- Takes the drive of a toy's tiny motor round a right angle and passes it to two wheels. Ratio from the motor 3.75.
- Datum: the gear's axis, with z = 0 where the motor's axis crosses it.
- Runs on a fixed steel pin of 1 mm, between boss faces at z = -5.5 and +1.4.
- Motor pinion: 8 teeth, module 0.4, 20 degrees, 4.16 mm over the tips, 2.52 mm at the roots. Its teeth lie 5 to 7 mm from the datum axis.
- Driven wheels: two, 34 teeth, module 0.4, 14.16 mm over the tips, 12.2 mm at the roots, centres 8.6 mm away, from z = -0.8 to +0.9.
- Collars of 2.7 mm stand behind those wheels, on the same centres, to z = -3.8.
- 2,130 rpm; at worst 0.35 mN·m.
- Indoors, little or no grease.
- 150,000 a year.

The load is tiny, 0.35 mN·m / 6 mm = 0.06 N on a crown tooth, so running and moulding decide the shape. Acetal slides well on steel, and injection moulding gives crown, pinion and hub in one piece.

A ratio of 3.75 from 8 teeth needs 30. They stand from 5.65 to 6.6 mm radius, inside the motor pinion's length. They are 0.84 mm tall, which leaves about 0.1 mm at the tips of both gears. Their sides are straight tapers, so the mould opens along the axis.

The disc is 13.4 mm across and passes the neighbouring collars with 0.55 mm to spare. In front of it a 9-tooth pinion, 3.4 mm long, covers both driven wheels. A hub behind brings the length to 6.6 mm, with 0.3 mm of end play between the bosses. The bore is 1.1 mm. The gate's scar lies in a notch 0.15 mm deep in the pinion's end, so it can't rub on the boss.

The model, in CadQuery:

```python
"""Crown gear."""

import math
import cadquery as cq

DRAFT = 1
LEAD_IN = 0.3
MODULE = 0.4
PRESSURE_ANGLE = 20
CROWN_TEETH = 30
PINION_TEETH = 9
PINION_FORM = (0.5, 0.9, 1.5, 0)
COLLAR_D = 2.7
GEAR_BORE = 1.1
GATE_NOTCH_W, GATE_NOTCH = 0.9, 0.15  # the scar of a gear's pin gate lies sunk in its front end
CROWN_D, CROWN_HUB_D = 13.4, 3.2
CROWN_HUB_END, CROWN_BACK, CROWN_ROOT, CROWN_TIP, CROWN_END = -5.4, -3.3, -2.2, -1.36, 1.2  # from the motor's axis
CROWN_TOOTH = [(5.65, 0.62, 0.22), (6, 0.94, 0.28), (6.6, 1.12, 0.2)]  # radius, width at the root, width at the tip


def polar(length, angle, start=(0, 0)):
    return start[0] + length * math.cos(math.radians(angle)), start[1] + length * math.sin(math.radians(angle))


def toothed(teeth, form, length):
    """An involute spur gear with round roots and a tooth on +X."""
    shift, addendum, dedendum, thinning = form
    pressure = math.radians(PRESSURE_ANGLE)
    pitch_r = MODULE * teeth / 2
    base_r, tip_r, root_r = pitch_r * math.cos(pressure), pitch_r + MODULE * (shift + addendum), pitch_r + MODULE * (shift - dedendum)
    thickness = MODULE * (math.pi / 2 + 2 * shift * math.tan(pressure) - thinning)
    flank = []
    for share in (0, 0.15, 0.5, 1):
        r = base_r + share * (tip_r - base_r)
        roll = math.acos(base_r / r)
        flank.append((r, math.degrees(thickness / (2 * pitch_r) + math.tan(pressure) - pressure - math.tan(roll) + roll)))
    step = 360 / teeth
    gear = cq.Workplane("XY").moveTo(*polar(base_r, -flank[0][1]))
    for k in range(teeth):
        rising, falling = ([polar(r, k * step + way * half) for r, half in flank] for way in (-1, 1))
        gear = (
            gear.spline(rising[1:], includeCurrent=True)
            .lineTo(*falling[-1])
            .spline(falling[-2::-1], includeCurrent=True)
            .threePointArc(polar(root_r, (k + 0.5) * step), polar(base_r, (k + 1) * step - flank[0][1]))
        )
    return gear.close().extrude(length)


def drafted(d, length):
    """The radius of a round boss at that distance from its wide end."""
    return d / 2 - length * math.tan(math.radians(DRAFT))


tooth = cq.Solid.makeLoft(
    [
        cq.Wire.makePolygon(
            [
                cq.Vector(radius, -root_w / 2, CROWN_ROOT),
                cq.Vector(radius, root_w / 2, CROWN_ROOT),
                cq.Vector(radius, tip_w / 2, CROWN_TIP),
                cq.Vector(radius, -tip_w / 2, CROWN_TIP),
            ],
            close=True,
        )
        for radius, root_w, tip_w in CROWN_TOOTH
    ],
    ruled=True,
)
teeth = cq.Workplane("XY").polarArray(0, 0, 360, CROWN_TEETH).eachpoint(lambda loc: tooth.moved(loc))
pinion = toothed(PINION_TEETH, PINION_FORM, CROWN_END - CROWN_ROOT).translate((0, 0, CROWN_ROOT))
gate_notch = (
    cq.Workplane("XY")
    .box(COLLAR_D, GATE_NOTCH_W, GATE_NOTCH, centered=(False, True, False))
    .translate((0, 0, CROWN_END - GATE_NOTCH))
)

crown = (
    cq.Workplane("XZ")
    .polyline(
        [
            (0, CROWN_ROOT),
            (CROWN_D / 2, CROWN_ROOT),
            (drafted(CROWN_D, CROWN_ROOT - CROWN_BACK), CROWN_BACK),
            (drafted(CROWN_HUB_D, CROWN_ROOT - CROWN_BACK), CROWN_BACK),
            (drafted(CROWN_HUB_D, CROWN_ROOT - CROWN_HUB_END), CROWN_HUB_END),
            (0, CROWN_HUB_END),
        ]
    )
    .close()
    .revolve(360, (0, 0, 0), (0, 1, 0))
    .union(teeth)
    .union(pinion)
)
crown = crown.faces("<Z").workplane().hole(GEAR_BORE)
crown = crown.faces("<Z").edges(cq.selectors.RadiusNthSelector(0)).chamfer(LEAD_IN)

result = crown.cut(gate_notch)
```
